A thumb outrigger is clamped to the printed plastic deck of a hand exoskeleton by an M4 stud, a 9 mm washer and a wing nut, and is moved and clamped again for every wearer. This plate lies on the deck under the washer; with X forward and Y toward the little finger from the index linkage's lower pivot, the stud travels along Y -38 from X -87 to -53, above a slot in the deck that is 7.8 mm wide. The deck's edge runs here from (-92, -16) to (-111, -46), (-38, -46) and (-17, -36.5), with its corners rounded to 4 mm. The index motor's cradle stands on the deck from X -42 to -20 and Y -35 to -7, partly over the plate's front corner, so the plate's top must end flush with the deck. Underneath, the deck is hollowed to a 1.4 mm skin from Y -10 on and, below the cradle, from X -34 on, so the plate must end by Y -12 and X -35. Ten a year are needed.

On the bare deck the 9 mm washer would overlap the 7.8 mm slot by only 0.6 mm a side, on plastic. The plate's own slot is 4.5 mm wide, so the washer bears on 2.25 mm of aluminium at each side, and the plate spreads the clamping force over the deck.

It is laser-cut from 1.9 mm 6061-T6 and let into the deck by its own thickness. Anodising helps it against the washer's rubbing.

The outline is about 72 × 32 mm with rounded corners, and narrows toward the little finger's side. Its rear corner stands 0.3 mm past the deck's rounded one, where nothing is in its way. Three M2 countersunk screws at (-49, -22), (-70, -20) and (-92, -32) hold it. They lie beside the slot, and their sunk heads leave the washer's way free.

The model, in build123d:

```python
"""Thumb plate."""

from math import asin, atan2, cos, degrees, radians, sin
from build123d import *

M2_CLEAR = 2.2
M2_SINK = 4.5
PLATE_T, STUD_Y, PLATE_SLOT, PLATE_SLOT_W = 1.9, -38, (-87, -43), 4.5
PLATE_OUTLINE = [((-40, -42), 4), ((-39, -33), 3), ((-49, -18), 3), ((-84, -17), 3), ((-104, -42), 4)]
PLATE_SCREWS = [(-49, -22), (-70, -20), (-92, -32)]


def tangents(rounds):
    """Start, end and heading of the straight runs between rounds (centre, radius); a positive radius turns left."""
    runs = []
    for (a, ra), (b, rb) in zip(rounds, rounds[1:]):
        a, b = Vector(a), Vector(b)
        heading = atan2((b - a).Y, (b - a).X) - asin((rb - ra) / (b - a).length)
        right = Vector(sin(heading), -cos(heading))
        runs.append((a + right * ra, b + right * rb, degrees(heading)))
    return runs


def turn(radius, before, after):
    """Degrees turned on a round between two headings."""
    return (after - before) % 360 if radius > 0 else -((before - after) % 360)


def rim_arc(centre, radius, before, after):
    headings = [radians(before + turn(radius, before, after) * k / 2) for k in range(3)]
    return [Vector(centre) + Vector(sin(h), -cos(h)) * radius for h in headings]


def wrapped(*rounds):
    """The outline drawn tight round circles that are listed anticlockwise."""
    runs = tangents([*rounds, rounds[0]])
    with BuildSketch() as outline:
        with BuildLine():
            for (centre, radius), before, after in zip(rounds, runs[-1:] + runs, runs):
                Line(after[0], after[1])
                ThreePointArc(*rim_arc(centre, radius, before[2], after[2]))
        make_face()
    return outline.sketch


with BuildPart() as plate:
    extrude(wrapped(*PLATE_OUTLINE), amount=-PLATE_T)
    with BuildSketch():
        with Locations((sum(PLATE_SLOT) / 2, STUD_Y)):
            SlotCenterToCenter(PLATE_SLOT[1] - PLATE_SLOT[0], PLATE_SLOT_W)
    extrude(amount=-PLATE_T, mode=Mode.SUBTRACT)
    with Locations(*PLATE_SCREWS):
        CounterSinkHole(M2_CLEAR / 2, M2_SINK / 2, counter_sink_angle=90)

result = plate.part
```
